Two joints of a small servo housing, one at each end of its metal middle case, must keep out splashes and mud and stay tight when the housing is opened and closed again. At each joint the closed groove is 0.8 mm deep and runs round the housing between an inner wall of 17.4 × 37.5 mm, cut away at the corners for 2 mm screws at (±7.7, ±17.8) from its centre, and an outer wall of 18.9 × 39.1 mm with 1.75 mm corners. The screws give only a light clamp, and 60,000 seals are needed a year.

A light clamp and repeated opening call for a soft, narrow seal that springs back: silicone, compression moulded as a closed ring so that there is no joint to leak.

The ring is 1.0 mm high when free, so the 0.8 mm groove squeezes it by a fifth. Rubber changes shape but hardly changes volume, so it needs room to spread. At 0.5 mm wide it fills about 0.47 mm² of a groove section of 0.75 × 0.8 = 0.6 mm², or 78%.

It measures 18.74 × 38.94 mm outside, with 1.67 mm corners. That leaves 0.08 mm to the outer wall and 0.17 mm to the screws, so the ring drops in without stretching.

All four long edges are rounded by 0.2 mm. The narrow crests touch first and seal at low force. The section is the same both ways up, so it cannot be fitted upside down.

The part in FreeCAD (millimetres):

```python
"""Gasket. Drawn free; the groove squeezes its height by a fifth."""

import FreeCAD as App
import Part
from FreeCAD import Vector

screw_x, screw_y = 7.7, 17.8  # the four long screws
gasket_r = 1.42
gasket_w = 0.5
gasket_h = 1


def round_the_screws(r, z=0):
    x, y = screw_x + r, screw_y + r
    block = Part.makeBox(2 * x, 2 * y, gasket_h, Vector(-x, -y, z))
    corners = [e for e in block.Edges if e.BoundBox.ZLength > gasket_h / 2]
    return block.makeFillet(r, corners)


outer = round_the_screws(gasket_r + gasket_w / 2, -gasket_h / 2)
inner = round_the_screws(gasket_r - gasket_w / 2, -gasket_h / 2)
gasket = outer.cut(inner)
rims = [e for e in gasket.Edges if e.BoundBox.ZLength < gasket_h / 2]
gasket = gasket.makeFillet(0.2, rims)

result = gasket
Part.show(result)
```
